- Front shell of a prosthetic knee; the wearer kneels on it with 500 N.
- Datum: lower axle, on the mid-plane; x forward, z up.
- Rests on two side links, y ±23.1 to ±34.5. Their front edges follow a 104.5 mm radius about x −91.5, z 40.
- Four M2.5 holes in the links: y ±25.3, z 24.5 and 68.
- Clear the head's ears (31.8 mm radius about x −16.5, z 90; y ±22.5) and a 14 mm radius nose about the datum.
- At full bend a spring cup reaches 111.6 mm from the arc's centre, at y 10.3, z 22.
- From the front, a 2.3 mm pin enters near z 40 and swings sideways; a key enters near z 19.
- Carries a 30 × 17 mm oval label.
- Any special tooling must stay at two simple halves. 500 a year.

Kneeling sets the wall. The shell is moulded in PA6-GF30, 3.5 mm thick; at 2.5 mm the bending stress would double, as (3.5/2.5)² = 2. Three ribs, 2 mm thick, cross the inside. The rim lies on the links' front edges, so the knee's weight goes into the links and the screws only hold the shell on. Clearing the nose thins the lowest 3 mm of the wall, down to 1.7 mm at the edge, where the same sum gives (3.5/1.7)² = 4 times the stress. Kneeling strength is still to be tested, on that lip too; if it cracks there, the shell's whole lower edge, slanted ends included, must rise by 3.5 mm, to where the wall is full.

Four posts reach back to the links, with the screw heads sunk in 6 mm wells. A 37 × 6.5 mm slot lets the pin swing, and a 12 mm hole admits the key. Inside, the wall would lie 111.3 mm from the arc's centre there, just in the spring cup's way, so a local dent 0.7 mm deep clears it, by 0.4 mm with no load. Kneeling may use that up: a flat strip of this wall, 60 mm wide on a 60 mm span, sags about 1 mm under 500 N spread evenly, at a modulus of 6000 MPa. The kneeling test must therefore include full bend, and show whether the wall meets the cup. The label sits in a 0.4 mm recess. Slot, hole, wells and posts all run forward with 1° of draft, so the mould needs no slides.

CAD program (CadQuery, mm):

```python
"""Cover. Its origin is the lower axle, D; the x and z values below are those of the whole knee, where D lies at (22.5, 70)."""

import math
import cadquery as cq

A = (6, 160)  # head and side links
B = (-12.5, 150.5)  # head and rear link
D = (22.5, 70)  # side links, block and lower body
BUSH_WALL = 1
WASHER, END_PLAY = 0.5, 0.1  # a side; washers of 0.4, 0.5 or 0.6 are picked to leave this play
EAR_Y = 22.5  # outer faces of the head's ears and the block's lobes
CHEEK_Y = EAR_Y + WASHER - BUSH_WALL
NOSE_R = 14
HEAD_EAR_R = 11
LINK_R = 10
LINK_LUG = EAR_Y + WASHER + END_PLAY
BOW, BOW_R = (-69, 110), 104.5  # centre and radius of the links' front edge
WEB_TIP = (7.3, 135.7, 2)
WEB_BLEND = 6
COVER_CORNER, COVER_CROWN = (94.2, 14.7, 20.4), 300  # its section: (from the bow's centre, y, radius) of the corners, radius of the face
COVER_WALL, COVER_GAP, COVER_Y, COVER_RELIEF = 3.5, 0.6, 32.2, NOSE_R + 0.9  # thick enough to kneel on
RIBS, RIB_T = ((104.5, 0.7), (115.5, 3.3), (123, 3.3)), 2  # (z, depth) across its inside
DENT_Z, DENT_D, DENT_DEPTH = 93, 8, 0.7  # room inside it for the spring's cup at full flexion
COVER_SCREWS, COVER_SCREW_Y = ((33.5, 138), (35.8, 94.5)), 25.3  # (x, z) under each head
COVER_BOSS = 8.4
COVER_BORE = 6
COVER_HOLE = 2.9
SLOT_Z, SLOT_L, SLOT_W, PORT_Z, PORT_D = 110, 37, 6.5, 89, 12
BADGE_Z = 127.5
BADGE_L = 30
BADGE_W = 17
BADGE_SUNK = 0.4
DRAFT = 1
STRUT_Y = 10.3
ORIGIN = (0, 0)
CROWN_R = COVER_CORNER[0] + COVER_CROWN - math.sqrt((COVER_CROWN - COVER_CORNER[2]) ** 2 - COVER_CORNER[1] ** 2)  # the middle of the cover's face, from the bow's centre


def at(pivot, point, y=0):
    """A point of the side view, in the coordinates of the piece whose origin is that pivot."""
    return (point[0] - pivot[0], y, point[1] - pivot[1])


def side_view(pivot, y=0):
    """The side view as a workplane of that piece, at y; it faces -y."""
    return cq.Workplane("XZ", origin=at(pivot, ORIGIN, y))


def front_view(pivot, x=0, z=0):
    """The (y, z) plane of that piece, at x, with its origin at z; it faces forward."""
    return cq.Workplane("YZ", origin=at(pivot, (x, z)))


def blend(before, radius, after):
    """The wheel of that radius which touches two others."""
    p, q = cq.Vector(*before[:2]), cq.Vector(*after[:2])
    a, b, gap = radius - (*before, 0)[2], radius - (*after, 0)[2], (q - p).Length
    turn = math.acos((a**2 + gap**2 - b**2) / (2 * abs(a) * gap))
    way = math.atan2((q - p).y, (q - p).x) + math.copysign(turn, a * b * radius)
    return p.x + abs(a) * math.cos(way), p.y + abs(a) * math.sin(way), radius


def belt(*wheels):
    """The face inside a belt laid anticlockwise round wheels (x, y, radius). A negative radius is hollow, none is a corner, and a radius alone blends its neighbours."""
    wheels = [w if isinstance(w, tuple) else blend(wheels[k - 1], w, wheels[(k + 1) % len(wheels)]) for k, w in enumerate(wheels)]
    wheels = [(cq.Vector(w[0], w[1]), (*w, 0)[2]) for w in wheels]
    runs = []
    for (p, r), (q, s) in zip(wheels, wheels[1:] + wheels[:1]):
        lean = (s - r) / (q - p).Length
        way = math.atan2((q - p).y, (q - p).x) - math.asin(round(lean) if abs(abs(lean) - 1) < 1e-9 else lean)
        along = cq.Vector(math.cos(way), math.sin(way))
        side = cq.Vector(along.y, -along.x)
        runs.append((p + side * r, q + side * s, along))
    edges = []
    for (_, r), before, after in zip(wheels, runs[-1:] + runs, runs):
        if r:
            edges.append(cq.Edge.makeTangentArc(before[1], before[2], after[0]))
        if (after[1] - after[0]).Length > 1e-6:
            edges.append(cq.Edge.makeLine(after[0], after[1]))
    return cq.Sketch().face(cq.Wire.assembleEdges(edges))


def rounded(*corners):
    """A polygon of corners (x, y, radius), anticlockwise; the radius may be left off."""
    points, wheels = [cq.Vector(c[0], c[1]) for c in corners], []
    for k, corner in enumerate(corners):
        radius = corner[2] if len(corner) > 2 else 0
        u, v = (points[k - 1] - points[k]).normalized(), (points[(k + 1) % len(points)] - points[k]).normalized()
        centre = points[k]
        if radius:
            centre = centre + (u + v).normalized() * (radius / math.sin(u.getAngle(v) / 2))
        wheels.append((centre.x, centre.y, math.copysign(radius, v.cross(u).z)))
    return belt(*wheels)


def disc(centre, radius):
    return cq.Sketch().push([centre]).circle(radius)


def across(pivot, face, y0, y1):
    """Extrudes a side-view face from y0 to y1."""
    return side_view(pivot, y0).placeSketch(face).extrude(y0 - y1)


def drafted(point, y, radius, length, draft=DRAFT):
    """A round post or bore that runs forward from a point of the side view and widens by the draft."""
    end_radius = radius + length * math.tan(math.radians(draft))
    return cq.Workplane(obj=cq.Solid.makeCone(radius, end_radius, length, cq.Vector(*at(D, point, y)), cq.Vector(1, 0, 0)))


def link_outline():
    return belt((*D, LINK_R), (52.5, 82, -20), (*BOW, BOW_R), 60, (*A, LINK_R), -35, WEB_TIP, -WEB_BLEND, (-136, 116, -149.5), (41.3, 87, 30))


def bowed(section):
    """Sweeps a section of (radius, y) along the bow of the side links, in the cover's coordinates."""
    c, s = math.cos(math.radians(30)), math.sin(math.radians(30))
    plane = cq.Plane(origin=at(D, BOW), xDir=(c, 0, -s), normal=(s, 0, c))
    return cq.Workplane(plane).placeSketch(section).revolve(60, (0, 0, 0), (0, -1, 0))


def cover_section(sunk=0):
    """All that lies behind the cover's face, or behind a skin so much under it."""
    centre, y, r = COVER_CORNER[0], COVER_CORNER[1], COVER_CORNER[2] - sunk
    return belt((centre - 10, -y - r), (centre, -y, r), COVER_CROWN - sunk, (centre, y, r), (centre - 10, y + r))


def cover_outline():
    half = [(15.5, 71.5, 8), (COVER_Y + 1, 85), (COVER_Y + 1, 120), (COVER_Y - 1.2, 149.4), (28.5, 150, 1), (23, 147.6, 2), (20, 138, 2.5)]
    return rounded(*half, *[(-c[0], *c[1:]) for c in reversed(half)])


def cover_bosses():
    """Four posts from the inside of the cover to the side links, and the ribs between them."""
    posts = cq.Workplane()
    for x, z in COVER_SCREWS:
        for s in (1, -1):
            posts = posts.union(drafted((x - 4, z), s * COVER_SCREW_Y, COVER_BOSS / 2, 15))
    length = 2 * COVER_WALL
    spread = 2 * length * math.tan(math.radians(DRAFT))
    for z, depth in RIBS:
        x = BOW[0] + math.sqrt((CROWN_R - COVER_WALL - depth) ** 2 - (z - BOW[1]) ** 2)
        rib = (
            front_view(D, x, z)
            .rect(2 * COVER_Y, RIB_T)
            .workplane(offset=length)
            .rect(2 * COVER_Y + spread, RIB_T + spread)
            .loft(ruled=True)
        )
        posts = posts.union(rib)
    return posts.intersect(bowed(cover_section(COVER_WALL / 2))).cut(across(D, disc(BOW, BOW_R), -40, 40))


def cover_room():
    """What lies behind the cover's wall and rim."""
    room = bowed(cover_section(COVER_WALL))
    room = room.union(bowed(cq.Sketch().push([(BOW_R - 10, 0)]).rect(20, 120)))
    for s in (1, -1):  # the rim bears on the side links
        room = room.union(across(D, link_outline(), s * (LINK_LUG - COVER_GAP), s * 60))
    room = room.union(across(D, disc(D, COVER_RELIEF), -CHEEK_Y - 1, CHEEK_Y + 1))  # clears the nose of the block and body
    dent = drafted((38, DENT_Z), STRUT_Y, DENT_D / 2, 6, -DRAFT)  # dent for the spring's cup
    return room.union(dent.intersect(bowed(cover_section(COVER_WALL - DENT_DEPTH))))


def ear_room():
    """What the head's ears sweep."""
    return across(D, disc(A, math.dist(A, B) + HEAD_EAR_R + COVER_GAP), -EAR_Y - COVER_GAP, EAR_Y + COVER_GAP)


def badge_skin(rim, sunk, proud):
    return (
        front_view(D, 30, BADGE_Z)
        .ellipse(BADGE_L / 2 - rim, BADGE_W / 2 - rim)
        .extrude(20)
        .intersect(bowed(cover_section(-proud)))
        .cut(bowed(cover_section(sunk)))
    )


def slot():
    """The slot through the cover's face; it widens forward."""
    length = 10
    grow = length * math.tan(math.radians(DRAFT))
    back = cq.Sketch().rect(SLOT_L, SLOT_W).vertices().fillet(2.5).reset()
    front = cq.Sketch().rect(SLOT_L + 2 * grow, SLOT_W + 2 * grow).vertices().fillet(2.5 + grow).reset()
    return front_view(D, 38, SLOT_Z).placeSketch(back, front.moved(cq.Location(cq.Vector(0, 0, length)))).loft()


cover = (
    bowed(cover_section())
    .cut(cover_room())
    .intersect(front_view(D, 26).placeSketch(cover_outline()).extrude(22, taper=DRAFT))
    .union(cover_bosses())
    .cut(ear_room())
    .cut(badge_skin(0, BADGE_SUNK, 1))
    .cut(slot())
    .cut(drafted((38, PORT_Z), 0, PORT_D / 2, 10))
)
for x, z in COVER_SCREWS:
    for s in (1, -1):
        cover = cover.cut(drafted((x, z), s * COVER_SCREW_Y, COVER_BORE / 2, 12))
    holes = front_view(D, x, z).pushPoints([(COVER_SCREW_Y, 0), (-COVER_SCREW_Y, 0)]).circle(COVER_HOLE / 2).extrude(5, both=True)
    cover = cover.cut(holes)

result = cover
```
